This body holds a filter fan in a cabinet wall. Datum: centre of its flange's rear face, y up, z into the cabinet; mm.

- Wall face at z = 1.2. Square cutout 92 in 1.5–2 sheet, 93 in 2.5–3 sheet. Tool-free fitting.
- Seal: bead 3 wide on a 101 square, corner radius 3, foot at z = -1.1.
- Fan: 80 square, face at z = 18. Four 3 mm thread-forming screws on a 71.5 square reach 6 deep.
- Mat: 87 x 87 x 8 across its middle, edges bowed to a 185 radius so that the corners fall away, pressed from z = 4; squeeze it about a fifth.
- Cover: rim 106.4 inside; tilts 35° about y = -52.8, z = 0.5. Hooks 12 wide at x = ±39, front z = -1.2. Barbs at x = ±42.3, y = 39.2, z = 13. Stay pins Ø3 at x = ±43.45, y = -35, z = 14. Its collar, 87.1 wide and 84.6 high with a sill at top and bottom, swings into the tray. Two gutters below the collar, 16 wide at x = ±15, take the tray's water.
- Label: 56 x 11.6, one side.

Splashes, -40 to +55 °C, UL 94 V-0, 50 N push from inside. Yearly: 60,000.

Latches, hinge and screw seats in one piece, 60,000 times a year, call for injection moulding. PC-ABS V0 meets the fire class and bends at the latches.

Each of four wings is slit into four tongues, with shoulders 1.5, 2, 2.5 and 3 mm behind the wall face. The corner tongue, about 1 mm thick and 11 mm long, bends 1.6 mm: 1.5 x 1 x 1.6 / 11² = 2% strain. Side slides form the pockets beneath, outside the closed tray.

An endless rib at z = 10.5 leaves the mat 6.5 mm, a 19% squeeze. The screw bosses are 6.4 mm across with blind pilots 6.6 mm deep, so no screw opens a leak.

Knuckles of 3 mm radius stand on the cover's axis. A gap in the lip behind each admits its hook and needs no lifter. The rails for barbs and pins have beads only 0.25 mm high, which strip off the core. A shallow field on each side wall can take the label.

The part in CadQuery (millimetres):

```python
"""Housing."""

import math

import cadquery as cq

DRAFT, FINE_DRAFT, PLAY = 1, 0.6, 0.25
FACE = 109
RIM = 1.3
SLAT_BACK = 4
SILL_Y = 42.3
GUTTER_X = 15
GUTTER_W = 16
SPOUT_L = 4
SPOUT_DEPTH = 1
PEG_PITCH = 18
FLANGE, FLANGE_T, FLANGE_CHAMFER = FACE - 2 * (RIM + PLAY), 2.2, 2.3
TRAY_W, TRAY_H, TRAY_D, WALL = 90.6, 91.6, 17, 1.5
BACK, FLOOR = 18, 16  # outer and inner face of the back wall
CORNER_Y = SILL_Y + PLAY  # inside of the wall beneath the wings
WING_X, WING_Y, ROOT_Y, ROOT_Z = 27.5, 47, 44.55, 16
TONGUES, TONGUE_PITCH, SLIT = 4, 4.3, 1
WING_INNER = [(ROOT_Y, ROOT_Z), (ROOT_Y, 0), (47, 0), (47, 3), (46.35, 6), (45.5, 16.3)]
WING_OUTER = [(ROOT_Y, ROOT_Z), (ROOT_Y, 0), (47.6, 0), (47.6, 4.8), (46.55, 7.7), (45.5, 16.3)]
SHEETS, NOSE_Y, NOSE_L = (1.5, 2, 2.5, 3), (46.55, 46.7, 46.85, 47), 0.5
POCKET_Y, POCKET_TOP, ROOT_R = (43.7, 43.55), (45.8, 46.5), 0.4  # the room beneath a wing, at its two ends
RIB_Y, RIB_W, RIB_H, RIB_L = 35.5, 2, 0.6, 14
SPARE_PITCH, SPARE_D, SPARE_TOP, HEX_AF = 82.5, 4.6, 20, 2.2
HEX_DEPTH = 3
GRID, GRID_R, GRID_BAR, GRID_DISC, GRID_RINGS, GRID_X = 78, 22, 1.6, 40, (26, 33, 39.5), 29.5
GRID_WEB = 30
BOSS_D, PILOT, PILOT_DEPTH, LEAD_IN = 6.4, 2.4, 6.6, 0.35
SEAT_Z, SEAT_W = 10.5, 1.4  # the rib on which the mat seals
NIB_X, NIB_Y, NIB_W = 8, 42.8, 1.2
DIMPLE_D, DIMPLE_Y, DIMPLE_DEPTH = 2.2, 46.9, 0.8
LABEL_L = 56
LABEL_W = 11.6
LABEL_Z = 7.9
FIELD_DEPTH = 0.15
GASKET, GASKET_W, GASKET_H, GASKET_R, GROOVE = 101, 3, 3.1, 3, 1.1  # size and corner radius on the bead's middle line
LIP_GAP_Y, LIP_GAP = 45.8, 5.6
SQUEEZE = 0.8  # of the gasket, when latched
WALL_Z = GASKET_H - GROOVE - SQUEEZE  # face of the cabinet's wall
PIVOT, TILT = cq.Vector(-52.8, 0.5), 35  # (y, z)
KNUCKLE_X = 39
KNUCKLE_W = 12
KNUCKLE_R = 3
KNUCKLE_BACK = -1.4
KNUCKLE_Y = -(GASKET + GASKET_W) / 2
TRAY_EDGE = (WALL - TRAY_H / 2, -FLANGE_T)
BEAD = 0.25
BARB_X = 42.3
BARB_Y = 39.2
BARB_Z = 13
PRELOAD = 0.25
RAIL_W = 1.6
CATCH_FACE = 0.35
PIN = cq.Vector(-35, 14)
PIN_D = 3
PIN_X = 43.45
STAY_PRESS = 0.6
STOP_FACE = 0.12
PIN_OPEN = cq.Vector((cq.Location(PIVOT, cq.Vector(0, 0, 1), -TILT) * cq.Location(PIN - PIVOT)).toTuple()[0])
FAN_PITCH = 71.5
SIDE = cq.Plane(
    origin=(TRAY_W / 2, 0, 0),
    xDir=(0, 1, 0),
    normal=(math.cos(math.radians(DRAFT)), 0, math.sin(math.radians(DRAFT))),
)


def both_sides(shape):
    return shape.mirror("YZ", union=True)


def four_corners(shape):
    return both_sides(shape).mirror("XZ", union=True)


def at_height(z):
    return cq.Workplane("XY", origin=(0, 0, z))


def octagon(size, corner):
    return cq.Sketch().rect(size, size).vertices().chamfer(corner).reset()


def rounded(width, height, radius):
    return cq.Sketch().rect(width, height).vertices().fillet(radius).reset()


def along_wing(inner, outer):
    """A loft from a wing's inner end to the tray's corner."""
    length = TRAY_W / 2 + 0.1 - WING_X
    return (
        cq.Workplane("YZ", origin=(WING_X, 0, 0))
        .placeSketch(inner, outer.moved(cq.Location(cq.Vector(0, 0, length))))
        .loft(ruled=True)
    )


def wing_pocket():
    """The room beneath a wing, rounded at the tongues' roots."""
    sections = []
    for y, top in zip(POCKET_Y, POCKET_TOP):
        sections.append(
            cq.Sketch()
            .polygon([(y, 0), (top, 0), (ROOT_Y, ROOT_Z), (y, ROOT_Z), (y, 0)])
            .vertices(">Y")
            .fillet(ROOT_R)
            .reset()
        )
    return along_wing(*sections)


def rail(x, y, z, width, face, lead):
    """A rail on the tray's side wall with its crest at x."""
    foot, back = (TRAY_W - WALL) / 2 - x, FLOOR - z
    return (
        cq.Workplane("XZ", origin=(x, y, z))
        .polyline([
            (0, 0), (-BEAD, -face), (-BEAD, -2 * BEAD), (foot - WALL / 2, -lead), (foot, -lead),
            (foot, back), (-back * math.tan(math.radians(FINE_DRAFT)), back),
        ])
        .close()
        .extrude(width / 2, both=True)
    )


wing = along_wing(
    cq.Sketch().polygon([*WING_INNER, WING_INNER[0]]),
    cq.Sketch().polygon([*WING_OUTER, WING_OUTER[0]]),
).cut(cq.Workplane(SIDE).rect(2 * TRAY_H, 4 * TRAY_D).extrude(5))

# Tray with four slit latch wings and two label fields
housing = (
    cq.Workplane("XY")
    .rect(TRAY_W, TRAY_H)
    .extrude(TRAY_D, taper=DRAFT)
    .faces(">Z")
    .edges()
    .fillet(0.6)
    .union(four_corners(wing))
    .cut(four_corners(wing_pocket()))
)
for k, (sheet, y) in enumerate(zip(SHEETS, NOSE_Y)):
    top = WALL_Z + sheet
    nose = (
        cq.Workplane("YZ", origin=(WING_X + SLIT / 2 + k * TONGUE_PITCH, y, 0))
        .polyline([(-2, 0), (2, 0), (2, top), (0, top), (0, top - NOSE_L), (-2, top - NOSE_L)])
        .close()
        .extrude(TRAY_W / 2 - WING_X - k * TONGUE_PITCH)
    )
    housing = housing.cut(four_corners(nose))
slits = (
    cq.Workplane("XY", origin=(WING_X + (TONGUES - 1) * TONGUE_PITCH / 2, WING_Y, 0))
    .rarray(TONGUE_PITCH, 1, TONGUES, 1)
    .rect(SLIT, 6, centered=(False, True))
    .extrude(ROOT_Z - 0.2)
)
housing = housing.cut(four_corners(slits))
field = cq.Workplane(SIDE).center(0, LABEL_Z).rect(LABEL_L + 3, LABEL_W + 1.4).extrude(-FIELD_DEPTH)
housing = housing.cut(both_sides(field))

# Two wedge ribs on the wall without the label take up side play in the cutout
rib = (
    cq.Workplane("XZ", origin=(TRAY_W / 2, RIB_Y, 0))
    .polyline([(-WALL / 2, 0), (RIB_H, 0), (RIB_H - 0.05, WALL_Z + SHEETS[-1]), (-0.1, RIB_L), (-WALL / 2, RIB_L)])
    .close()
    .extrude(RIB_W / 2, both=True)
)
housing = housing.union(rib.mirror("XZ", union=True))

# Fan seat, and spare bosses with blind hexagonal holes
housing = (
    housing
    .union(at_height(TRAY_D).placeSketch(rounded(TRAY_W - 2.2, TRAY_H - 2.2, 3.2)).extrude(BACK - TRAY_D, taper=15))
    .union(
        at_height(BACK)
        .rarray(SPARE_PITCH, SPARE_PITCH, 2, 2)
        .circle(SPARE_D / 2)
        .extrude(SPARE_TOP - BACK, taper=2)
    )
    .faces(">Z")
    .edges()
    .fillet(0.4)
)
hexagons = (
    cq.Workplane(cq.Plane(origin=(0, 0, 0), xDir=(0, 1, 0), normal=(0, 0, 1)))
    .rarray(SPARE_PITCH, SPARE_PITCH, 2, 2)
    .polygon(6, HEX_AF / math.cos(math.radians(30)))
    .extrude(HEX_DEPTH, taper=DRAFT)
    .mirror("XY")
    .translate((0, 0, SPARE_TOP))
)
housing = housing.cut(hexagons)

# Flange with the gasket's groove, and two dimples in its front
housing = housing.union(
    at_height(-FLANGE_T).placeSketch(octagon(FLANGE, FLANGE_CHAMFER)).extrude(FLANGE_T, taper=DRAFT)
)
groove = (
    cq.Workplane("XY")
    .placeSketch(rounded(GASKET + GASKET_W, GASKET + GASKET_W, GASKET_R + GASKET_W / 2))
    .extrude(-GROOVE)
    .union(cq.Workplane("XY").rarray(1, 2 * LIP_GAP_Y, 1, 2).rect(FLANGE, LIP_GAP).extrude(-GROOVE))
    .cut(
        cq.Workplane("XY")
        .placeSketch(rounded(GASKET - GASKET_W, GASKET - GASKET_W, GASKET_R - GASKET_W / 2))
        .extrude(-GROOVE)
    )
)
dimples = (
    cq.Workplane("XY", origin=(0, DIMPLE_Y, -FLANGE_T))
    .rarray(PEG_PITCH, 1, 2, 1)
    .circle(DIMPLE_D / 2)
    .extrude(DIMPLE_DEPTH)
)
housing = housing.cut(groove).cut(dimples)

# Knuckles on its bottom edge; the lip has a gap behind each for the cover's hook, as the mould has no lifters
knuckle = (
    cq.Workplane("XY", origin=(KNUCKLE_X, 0.1 - FACE / 2, KNUCKLE_BACK - KNUCKLE_R))
    .box(KNUCKLE_W, 2 * RIM, KNUCKLE_R, centered=(True, False, False))
    .intersect(
        cq.Workplane("YZ", origin=(KNUCKLE_X - KNUCKLE_W, PIVOT.x, PIVOT.y))
        .circle(KNUCKLE_R)
        .extrude(2 * KNUCKLE_W)
    )
)
hook_gaps = (
    cq.Workplane("XY", origin=(0, KNUCKLE_Y - RIM, KNUCKLE_BACK))
    .rarray(2 * KNUCKLE_X, 1, 2, 1)
    .rect(KNUCKLE_W + 4 * PLAY, RIM, centered=(True, False))
    .extrude(FLANGE_T)
)
housing = housing.union(both_sides(knuckle)).cut(hook_gaps)

# Room for the mat, stepped in beneath the wings
for size in ((TRAY_W - 2 * WALL, 2 * CORNER_Y), (2 * (WING_X - WALL), TRAY_H - 2 * WALL)):
    room = (
        at_height(-FLANGE_T)
        .placeSketch(rounded(*size, 0.9))
        .extrude(FLOOR + FLANGE_T, taper=FINE_DRAFT)
        .faces(">Z")
        .edges()
        .fillet(0.5)
    )
    housing = housing.cut(room)
mouth = (  # its mouth is eased for the swing of the cover's sill
    at_height(-FLANGE_T)
    .placeSketch(rounded(TRAY_W - 2 * WALL, 2 * (CORNER_Y + LEAD_IN), 0.9))
    .extrude(FLANGE_T, taper=12)
)
housing = housing.cut(mouth)

# A spout leads water from the tray into the cover's gutters
spout = (
    cq.Workplane("YZ", origin=(0, *TRAY_EDGE))
    .polyline([(-SPOUT_L, 0), (0.5, 0), (0.5, 3 * SPOUT_DEPTH), (-0.5, SPOUT_DEPTH)])
    .close()
    .extrude(GUTTER_X + GUTTER_W / 2, both=True)
)
housing = housing.cut(spout)

# Grid of rings and bars
openings = (
    rounded(GRID, GRID, GRID_R)
    .rect(FACE, GRID_WEB, mode="s")  # blunt ends on the corner openings
    .rect(GRID_WEB, FACE, mode="s")
)
for r in reversed(GRID_RINGS):
    openings = openings.circle(r + GRID_BAR / 2, mode="s").circle(r - GRID_BAR / 2)
openings = (
    openings
    .circle(GRID_DISC / 2, mode="s")
    .rect(GRID, GRID_BAR, mode="s")
    .rarray(GRID_X, 1, 3, 1)
    .rect(GRID_BAR, GRID, mode="s")
    .reset()
    .push([(GRID / 2, GRID / 2)])
    .rect(GRID, GRID, mode="i")
    .reset()
)
housing = housing.cut(four_corners(at_height(FLOOR).placeSketch(openings).extrude(BACK - FLOOR, taper=2)))

# The mat's seat: an endless rib round the grid, level with four blind bosses for the fan's screws
seat = (
    rounded(GRID + 0.4 + 2 * SEAT_W, GRID + 0.4 + 2 * SEAT_W, GRID_R + 0.2 + SEAT_W)
    .rarray(FAN_PITCH, FAN_PITCH, 2, 2)
    .circle(BOSS_D / 2)
    .reset()
    .clean()
    .vertices()
    .filter(lambda v: all(FAN_PITCH - BOSS_D < 2 * abs(c) < FAN_PITCH - 1 for c in (v.X, v.Y)))
    .fillet(0.6)
    .reset()
)
block = (
    cq.Workplane("XY")
    .placeSketch(seat)
    .extrude(FLOOR - SEAT_Z, taper=DRAFT)
    .mirror("XY")
    .translate((0, 0, FLOOR))
    .cut(
        at_height(SEAT_Z)
        .placeSketch(rounded(GRID + 0.6, GRID + 0.6, GRID_R + 0.3))
        .extrude(FLOOR - SEAT_Z, taper=DRAFT)
    )
)
housing = housing.union(block)
for flare, depth in ((0.06, PILOT_DEPTH), (LEAD_IN, LEAD_IN)):
    cone = cq.Solid.makeCone(
        PILOT / 2, PILOT / 2 + flare, depth, cq.Vector(FAN_PITCH / 2, FAN_PITCH / 2, BACK - depth)
    )
    housing = housing.cut(four_corners(cq.Workplane(obj=cone)))

# Four nibs grip the mat's edges and keep it off the wet floor
nib = (
    cq.Workplane("YZ", origin=(NIB_X, NIB_Y, 0))
    .polyline([(1.7, 0), (1.7, FLOOR), (0, FLOOR), (0.2, SLAT_BACK)])
    .close()
    .extrude(NIB_W)
)
housing = housing.union(four_corners(nib))

# Rails for the cover's barbs, and for its stays, which come up a sloping flank
housing = housing.union(both_sides(rail(BARB_X - PRELOAD, BARB_Y, BARB_Z, RAIL_W, CATCH_FACE, 5)))
flank = cq.Plane(
    origin=(PIN_X - STAY_PRESS, PIN_OPEN.x - 0.8, 0),
    xDir=(0, 0, 1),
    normal=(math.cos(math.radians(20)), math.sin(math.radians(20)), 0),
)
stay_rail = rail(PIN_X - STAY_PRESS, PIN_OPEN.x - 1.2, PIN_OPEN.y - PIN_D / 2, 5, STOP_FACE, 2).cut(
    cq.Workplane(flank).rect(4 * TRAY_D, 4 * TRAY_D).extrude(-10)
)
housing = housing.union(both_sides(stay_rail))

result = housing
```
